Design the piece a patient pulls to close and open the calf cuff of a knee brace. The cuff is round, 134 mm in outside diameter. Angles are from its front seam, positive round the outer half.

A strap 13 wide and 1.5 thick comes round the inner half and ends at -57 degrees; your part is joined to it. A strip of hook tape, equally wide and thick, begins at -53 degrees and runs on past the seam round the outer half, to which alone it is bonded. The joint and the closure each carry up to 55 N. The foam inside may hold the two seams up to 8 mm open each, which shortens the overlap by 16. Near the cuff's window you have 21 mm of width. We need 40 a year, two for each brace.

This is a length of loop tape, 1.5 thick, which grips the hooks wherever it lands and so gives the strap its adjustment.

The length comes from the pull. The tab covers 94 degrees at 68.5 radius, about 112 mm. From -75 to -57 degrees it lies on the strap, which gives 21.5 mm for sewing. From -53 to 19 degrees it lies on the hooks: 86 mm closed, and 70 with both seams 8 open. 70 x 13 mm is 910 mm², or about 90 N at 0.1 N/mm², against the 55 asked.

It is 15 wide, 1 mm more than the hook strip on each side, so that it covers the hooks even when closed slightly askew. The blank is a plain rectangle, laser-cut.

CAD program (CadQuery, mm):

```python
"""Calf tab. X runs along the calf, +Y points to the front seam and +Z to the outer half.

It is drawn from -47 to 47 degrees; a turn of -28 degrees about X brings it to its place on the cuff, -75 to 19.
"""

import math

import cadquery as cq

CALF_R = 67
TAPE_T = 1.5
CALF_TAB_W = 15
CALF_TAB_ARC = 94
thickness = TAPE_T
width = CALF_TAB_W

r_in = CALF_R + TAPE_T
r_out = r_in + thickness
half_arc = math.radians(CALF_TAB_ARC / 2)
c, s = math.cos(half_arc), math.sin(half_arc)

tape = (
    cq.Workplane("YZ")
    .moveTo(r_in * c, -r_in * s)
    .threePointArc((r_in, 0), (r_in * c, r_in * s))
    .lineTo(r_out * c, r_out * s)
    .threePointArc((r_out, 0), (r_out * c, -r_out * s))
    .close()
    .extrude(width / 2, both=True)
)

result = tape
```
